A throwaway 5 mL dispensing syringe needs its moving member, which pushes liquid out over a 50 mm stroke at up to 3 bar, sees 40 N, and must seal and stay put in a clear PP bore without lubricant, yet slide at no more than 12 N. From the bore's flat floor backwards, the bore is 11.3 mm across for 53 mm and widens to 11.55 mm at 66 mm; forwards, a nozzle passage narrows from 3.8 mm to 1.7 mm at 45.2 mm and closes to a 0.6 mm outlet at 46.3 mm, and no more than 0.12 mL may remain in front when the member is home. The floor's edges are rounded, by 0.5 mm into the nozzle passage and by 0.25 mm into the bore wall. A handle then grips a knob 8 mm across and 2 mm thick, its underside 77.9 mm behind the floor, on a neck 4 mm across and 4.8 mm long; 1,000,000 are needed a year, for water and ethanol at 4 to 40 °C.

Sealing dry against PP points to a softer, slippery plastic, so the whole piston is one HDPE injection moulding with its own lip. The lip's band is 11.42 mm across, 0.12 mm over the bore. A groove 1.8 mm deep lets the 0.65 mm lip flex and lets pressure push it outwards. Sliding force is estimated at 9 N and needs a test.

An empty nozzle would keep about 283 µL. A tapered pin 45.7 mm long fills it with 0.15 mm of gap, and about 93 µL remain in all. The flat face lands on the floor before the pin's point or the lip's end can bottom.

The rod is a cross of webs 1.4 to 1.6 mm thick, since a solid 10.5 mm bar would sink and cool slowly. It widens to 11 mm at the rear to centre the knob near home. The 4 mm neck is the weakest section, at 40/12.6 = 3.2 MPa. A dimple in the knob keeps the gate scar below its top.

The model, in FreeCAD:

```python
"""Piston."""

import math

import FreeCAD as App
import Part
from FreeCAD import Vector

DRAFT = 1
GATE_RECESS = 0.3  # keeps the gate scars off the faces that meet the handle
BORE_D = 11.3
ROOT_R = 0.5
LIP_D = BORE_D + 0.12  # the seal's interference; the moulds are matched to hold it within 0.05
LIP_T = 0.65  # the thinnest that fills in HDPE
LIP_NOSE_L, LIP_BAND_L = 0.1, 0.1  # the band seals at the lip's free end, where it is softest
LIP_SETBACK = 0.15  # the face lands on the floor, and the lip stays clear of it
HEAD_L, HEAD_BACK_D, HEAD_EDGE_R = 2.4, 11, 0.6
GROOVE_W, GROOVE_DEPTH = 0.7, 1.8  # ring groove that frees the lip and lets the pressure in behind it
GROOVE_ROOT_D, GROOVE_ROOT_W, GROOVE_ROOT_R = 9.8, 0.5, 0.2
PIN_L, PIN_ROOT_D, PIN_END_D, PIN_POINT_D, PIN_POINT_L = 45.7, 3.5, 1.4, 0.5, 0.8
ROD_L, ROD_D, ROD_START_D, ROD_CHAMFER_L = 73, 10.5, 8.6, 1.2
WEB_T, WEB_ROOT_R = 1.6, 0.4
GUIDE_D, GUIDE_L, GUIDE_RAMP = 11, 17, 2
DISC_T, DISC_EDGE_R = 1.3, 0.3
CROWN = 0.2  # draft on the end disc and the back of the head
NECK_D, NECK_L, NECK_R = 4, 4.9, 0.3
KNOB_D, KNOB_T, KNOB_EDGE_R = 8, 2, 0.6
DIMPLE_D = 3  # takes the gate, in the knob's top
BAND_Z = LIP_SETBACK + LIP_NOSE_L
BAND_TOP = BAND_Z + LIP_BAND_L
KNOB_Z = ROD_L + NECK_L


def turned(points, radii):
    """An outline of (x, z) points, revolved about Z. Rounds the corners that have a radius in radii."""
    outline = [Vector(x, 0, z) for x, z in points]
    edges, last = [], outline[0]
    for i in range(1, len(outline)):
        corner, radius = outline[i], radii.get(points[i])
        if radius is None:
            edges.append(Part.LineSegment(last, corner).toShape())
            last = corner
            continue
        back = (outline[i - 1] - corner).normalize()
        ahead = (outline[(i + 1) % len(outline)] - corner).normalize()
        half_angle = back.getAngle(ahead) / 2
        setback = radius / math.tan(half_angle)
        start, end = corner + back * setback, corner + ahead * setback
        middle = corner + (back + ahead).normalize() * (radius / math.sin(half_angle) - radius)
        edges.append(Part.LineSegment(last, start).toShape())
        edges.append(Part.Arc(start, middle, end).toShape())
        last = end
    edges.append(Part.LineSegment(last, outline[0]).toShape())
    return Part.Face(Part.Wire(edges)).revolve(Vector(0, 0, 0), Vector(0, 0, 1), 360)


disc_z, guide_z = ROD_L - DISC_T, ROD_L - GUIDE_L
pin_root, disc_edge = (PIN_ROOT_D / 2, 0), (GUIDE_D / 2, ROD_L - CROWN / 2)
lip_in_r, top = LIP_D / 2 - LIP_T, KNOB_Z + KNOB_T
groove_root = (GROOVE_ROOT_D / 2 - GROOVE_ROOT_W, GROOVE_DEPTH), (GROOVE_ROOT_D / 2, GROOVE_DEPTH)
lip = (lip_in_r, LIP_SETBACK), (BORE_D / 2, LIP_SETBACK), (LIP_D / 2, BAND_Z), (LIP_D / 2, BAND_TOP)
head_edge = HEAD_BACK_D / 2, HEAD_L
neck = (NECK_D / 2, ROD_L + CROWN / 2), (NECK_D / 2, KNOB_Z)
knob = (KNOB_D / 2, KNOB_Z), (KNOB_D / 2, top)
dimple = (DIMPLE_D / 2, top), (DIMPLE_D / 2 - GATE_RECESS, top - GATE_RECESS), (0, top - GATE_RECESS)

# Rod: a cross of two webs, the second with draft
web_end, web_side = BORE_D / 2, WEB_T / 2
root_x = web_side - web_side * math.tan(math.radians(DRAFT))
tip_x = web_side - web_end * math.tan(math.radians(DRAFT))
cross_points = [
    (web_end, -web_side), (web_end, web_side), (root_x, web_side),
    (tip_x, web_end), (-tip_x, web_end), (-root_x, web_side),
    (-web_end, web_side), (-web_end, -web_side), (-root_x, -web_side),
    (-tip_x, -web_end), (tip_x, -web_end), (root_x, -web_side),
]
cross_wire = Part.makePolygon([Vector(x, y, HEAD_L) for x, y in cross_points + cross_points[:1]])
cross = Part.Face(cross_wire).extrude(Vector(0, 0, ROD_L - HEAD_L))
web_roots = [e for e in cross.Edges if math.hypot(e.CenterOfMass.x, e.CenterOfMass.y) < WEB_T]
cross = cross.makeFillet(WEB_ROOT_R, web_roots)

# Round outline of the rod, with the end disc, neck and knob
rod = turned(
    [(0, HEAD_L), (ROD_START_D / 2, HEAD_L), (ROD_D / 2, HEAD_L + ROD_CHAMFER_L),
     (ROD_D / 2, guide_z - GUIDE_RAMP), (GUIDE_D / 2, guide_z), disc_edge, *neck, *knob, *dimple],
    {disc_edge: DISC_EDGE_R, **dict.fromkeys(neck, NECK_R), **dict.fromkeys(knob, KNOB_EDGE_R)},
)
rod.rotate(Vector(0, 0, 0), Vector(0, 0, 1), 45)  # puts the seam between the webs

# The space around the webs, up to the crowned underside of the disc
space = turned([(0, HEAD_L), (GUIDE_D, HEAD_L), (GUIDE_D, disc_z + CROWN), (0, disc_z - CROWN)], {})
rod = rod.cut(space.cut(cross))

# The pin that fills the nozzle, and the head with its lip and groove
head = turned(
    [(0, -PIN_L), (PIN_POINT_D / 2, -PIN_L), (PIN_END_D / 2, PIN_POINT_L - PIN_L), pin_root,
     (lip_in_r - GROOVE_W, 0), *groove_root, *lip, head_edge, (0, HEAD_L + CROWN)],
    {pin_root: ROOT_R, **dict.fromkeys(groove_root, GROOVE_ROOT_R), head_edge: HEAD_EDGE_R},
)
head.rotate(Vector(0, 0, 0), Vector(0, 0, 1), 45)

result = rod.fuse(head)
Part.show(result)
```
